The rear wall of a pool robot's filter basket has a large window. A removable panel must hold filter cloth across it, and come out for washing.

Datum: the window's centre on the wall's inner face; y up.

- Window: 146 mm high, 161 mm wide at the foot and 171 mm at the top, corner radii 3 mm; wall 2.5 mm.
- Cloth: polyester mesh, 0.3 mm thick, cut 0.8 mm smaller than the window all round. It must not come loose.
- Fitted from inside by hand, without screws.
- Room: half width 90 mm at the foot and 96 mm at the top; y from -90 to 102. Behind the wall, 4.3 mm to the robot's hull at the window's foot.
- Water flows outward. A fully choked cloth bears about 7 kPa.
- Pool water to 35 °C, leaves and sand.
- 30,000 a year.

The flow presses the panel outward, so it fits from inside and laps at least 5 mm over the window's edges; the wall carries the load, not the snaps. The PP frame is moulded round the cloth, which locks it in without glue.

The frame is 3 mm thick. Three upright bars and one cross bar split the cloth into eight cells. A rib on each upright makes it 12 mm deep. At 7 kPa a bar carries 0.29 N/mm over 146 mm; with free ends that makes 0.29 × 146² / 8 = 773 N mm, and on a section modulus of 44 mm³ about 18 MPa. PP yields at some 33 MPa, and sooner in water at 35 °C; uprights only 8 mm deep would bear about 38 MPa. The ribs run on to the frame, to 71 mm above and below the centre, just short of the openings for the hooks. If they stopped 1.4 mm short of the frame, the 3 mm bar alone would bear 31 MPa there. The cross bar helps a little; a choked panel still has to be tested.

Lips along both sides centre it in the window, and four hooks catch behind the wall by about 0.5 mm. Openings in front of the hooks let the mould form them without slides. A tab, 62 mm wide at its tip, rises from the upper edge to 98 mm above the centre.

CAD program (CadQuery, mm):

```python
"""Rear filter."""

from math import cos, radians, tan
import cadquery as cq

WALL = 2.5
DRAFT = 0.6  # ribs, bosses and bores
BARB = 0.5
BASKET_DRAFT = 2
WINDOW_Z = (66, 212)
PANEL_T, MESH_T = 3, 0.3

half, cells, lap = 83, 4, 3  # half width at mid height, cells across, lap of the frame
high = (WINDOW_Z[1] - WINDOW_Z[0]) / 2


def drafted(plane, x0, x1, y0, y1, z0, z1, draft=DRAFT):
    """A rectangle raised from z0 to z1, narrowing by the draft angle on the way."""
    inset = abs(z1 - z0) * tan(radians(draft))
    return (
        cq.Workplane(plane)
        .workplane(offset=z0)
        .center((x0 + x1) / 2, (y0 + y1) / 2)
        .rect(x1 - x0, y1 - y0)
        .workplane(offset=z1 - z0)
        .rect(x1 - x0 - 2 * inset, y1 - y0 - 2 * inset)
        .loft(ruled=True)
    )


def barb(plane, root):
    """A snap arm. The plane lies on the back of the wall at the window's edge, with x over the wall and z toward the flange, root away."""
    profile = [(-1.9, root), (-0.2, root), (-0.1, 0), (BARB, 0), (BARB - 0.05, -0.8), (-0.5, -4), (-1.6, -4)]
    return (
        cq.Workplane(cq.Plane(plane.origin, plane.xDir, plane.yDir * -1))
        .polyline(profile)
        .close()
        .extrude(5, both=True)
        .intersect(drafted(plane, -4, 4, -3.5, 3.5, root, -5))
    )


def barb_window(plane, start=-0.1):
    """The steel that forms the barb's face passes through the flange here."""
    return drafted(plane, start, 1, -3.6, 3.6, 0, 12, -DRAFT)


def window(z0, z1, inset):
    """The basket's window, moved inward by inset and raised from z0 to z1."""
    y = high - inset
    x = half - inset / cos(radians(BASKET_DRAFT))
    spread = y * tan(radians(BASKET_DRAFT))
    return (
        cq.Workplane("XY", origin=(0, 0, z0))
        .polyline([(x - spread, -y), (x + spread, y), (-x - spread, y), (-x + spread, -y)])
        .close()
        .extrude(z1 - z0)
        .edges("|Z")
        .fillet(max(3 - inset, 0.3))
    )


bars = [2 * half * (k / cells - 0.5) for k in range(1, cells)]
catches = [
    cq.Plane((x, side * (high - 0.05), WALL + 0.15), (0, side, 0), (0, 0, -1))
    for x in (half / 2, -half / 2)
    for side in (1, -1)
]

# frame
outline = [(half + lap, -high - 5), (half + lap + 6, high + 11), (35, high + 11), (31, high + 25)]
panel = (
    cq.Workplane("XY", origin=(0, 0, -PANEL_T))
    .polyline(outline + [(-x, y) for x, y in reversed(outline)])
    .close()
    .extrude(PANEL_T)
    .edges("|Z and (not >Y)")
    .fillet(2)
    .edges("|Z and >Y")
    .fillet(4)
    .cut(window(-4, 1, 4.6))
)

# bars and their ribs
grid = cq.Workplane("XY", origin=(0, 0, -PANEL_T))
panel = panel.union(grid.rect(2 * half, 2.6).extrude(PANEL_T))
panel = panel.union(
    cq.Workplane("XY", origin=(0, 0, -PANEL_T))
    .pushPoints([(x, 0) for x in bars])
    .rect(2.6, 2 * high)
    .extrude(PANEL_T)
)
for x in bars:  # they run on to the frame, just short of the barbs' windows
    panel = panel.union(drafted(cq.Plane.XY(), x - 0.9, x + 0.9, -high + 2, high - 2, -2.5, -12))

# lips that centre it
lips = (
    window(-1, 2, 0.5)
    .cut(window(-2, 3, 2.2))
    .intersect(cq.Workplane("XY").box(4 * half, 2 * (high - 10), 10))
)
panel = panel.union(lips)

# snap arms
for plane in catches:
    panel = panel.union(barb(plane, WALL + 0.8))
for plane in catches:
    panel = panel.cut(barb_window(plane))

# filter mesh
panel = panel.cut(window((-PANEL_T - MESH_T) / 2, (MESH_T - PANEL_T) / 2, 0.8))

result = panel
```
